Design the swivelling holder for the robot's front roller. Datum: the swivel axis at the floor, y pointing rearward when the robot drives ahead.

A 4 mm steel stem comes down the axis and turns with the holder. The chassis has a well of 34.4 mm diameter, open below, with its roof at z 22.5. From there a 10 mm recess goes up to z 26, where the holder bears against the chassis, which is ABS.

The roller is 18 mm in diameter and 12.6 mm wide, and one end may carry a moulding mark 0.5 mm high. It turns on a 2 mm steel pin, 24 mm long and knurled for 5 mm at one end, at y 5, z 9.

The robot must ride up 17 mm door sills. A 38° ramp on the chassis ends at y −15.5, z 12, and something has to lead the sill's edge on from there to the roller. Push on the sill: up to 19 N. Hair, grit and water are normal. 60,000 a year.

The part turns against ABS without a bearing and slides over sills, so I mould it in acetal, which does both with little friction.

The body is round, 32 mm at its widest, and turns freely in the 34.4 mm well. A neck 8 mm in diameter reaches up to the bearing face at z 26. The stem's hole is 3.94 mm, a press fit on 4 mm.

Two cheeks, about 2 mm thick, stand 13.6 mm apart at their feet. With draft, the roller has about 0.9 mm of play at the pin, which is room for its mark. The pin's holes are 1.97 mm and grip it. Low down the slot is open to the rear, where the roller leaves no room for a wall.

The leading ends of the cheeks are cut at 38° in line with the chassis ramp. They carry the slope down from z 12 to z 3.5, so a sill's edge reaches the roller low on its front. Beside the cheeks the body is cored, so that it is not a solid block.

The model, in CadQuery:

```python
"""Caster fork, about its swivel axis. BODY_R, RAMP_Y and CASTER_Y are measured from the robot's middle, 126 behind that axis."""

import math
import cadquery as cq

DRAFT = 0.6  # degrees, on every wall along a pull
WALL = 2  # shells and floors
GATE_MARK = 0.5  # the most that stands proud where a gate is torn off
BODY_R = 160  # over the bumper's rubbing band
UNDER_Z = 12
RAMP_Y, RAMP = -141.5, 38  # foot and slope of the ramp under the nose, which the caster's fork continues
CASTER_Y, CASTER_TRAIL, CASTER_R, CASTER_W, FORK_D = -126, 5, 9, 12.6, 32
CASTER_SLOT = CASTER_W + 2 * GATE_MARK  # between the fork's cheeks
CASTER_HOLE = 1.97  # grips a 2 mm pin, whose knurled end stays in the left cheek
FORK_Z = 3.5
FORK_WAIST = 13
FORK_ROOF = 19.5
FORK_TOP = 26
STEM_D = 4


def turned(*points):
    """A solid of revolution about z from its half section (r, z)."""
    return cq.Workplane("XZ").polyline(points).close().revolve(360, (0, 0), (0, 1))


def under_ramp():
    """All that lies below the slope on which a sill lifts the nose."""
    slope = [(RAMP_Y - (z - UNDER_Z) / math.tan(math.radians(RAMP)), z) for z in (0, 30)]
    outline = slope + [(-BODY_R - 10, 30), (-BODY_R - 10, 0)]
    return cq.Workplane("YZ").polyline(outline).close().extrude(52, both=True)


mouth = cq.Workplane("XY", origin=(0, 0, FORK_Z))

fork = turned(
    (0, FORK_Z),
    (FORK_D / 2 - 3, FORK_Z),
    (FORK_D / 2, FORK_WAIST),
    (FORK_D / 2 - 0.15, FORK_ROOF + WALL),
    (0, FORK_ROOF + WALL),
)
fork = fork.union(
    cq.Workplane("XY", origin=(0, 0, FORK_ROOF + WALL))
    .circle(4)
    .extrude(FORK_TOP - FORK_ROOF - WALL, taper=DRAFT)
)

# cored beside the cheeks
room = turned((0, FORK_Z), (FORK_D / 2 - 4.2, FORK_Z), (FORK_D / 2 - 4.4, FORK_ROOF), (0, FORK_ROOF))
cheeks = (
    cq.Workplane("YX", origin=(0, 0, FORK_ROOF))
    .rect(40, CASTER_SLOT + 4.2)
    .extrude(FORK_ROOF - FORK_Z, taper=DRAFT)
)
fork = fork.cut(room.cut(cheeks))

slot = (
    mouth.rect(CASTER_SLOT, FORK_D)
    .extrude(FORK_ROOF - FORK_Z, taper=DRAFT)
    .intersect(mouth.circle((FORK_D - 2.6) / 2).extrude(FORK_ROOF - FORK_Z, taper=DRAFT))
)
fork = fork.cut(slot)
fork = fork.cut(
    mouth.center(0, FORK_D / 2).rect(CASTER_SLOT, FORK_D).extrude(FORK_WAIST - FORK_Z, taper=DRAFT)
)

fork = fork.cut(under_ramp().translate((0, -CASTER_Y, 0)))  # the leading ends of the cheeks are skids

fork = fork.cut(
    cq.Workplane("XY", origin=(0, 0, FORK_ROOF)).circle((STEM_D - 0.06) / 2).extrude(FORK_TOP - FORK_ROOF)
)
fork = fork.cut(
    cq.Workplane("YZ").center(CASTER_TRAIL, CASTER_R).circle(CASTER_HOLE / 2).extrude(20, both=True)
)

result = fork
```
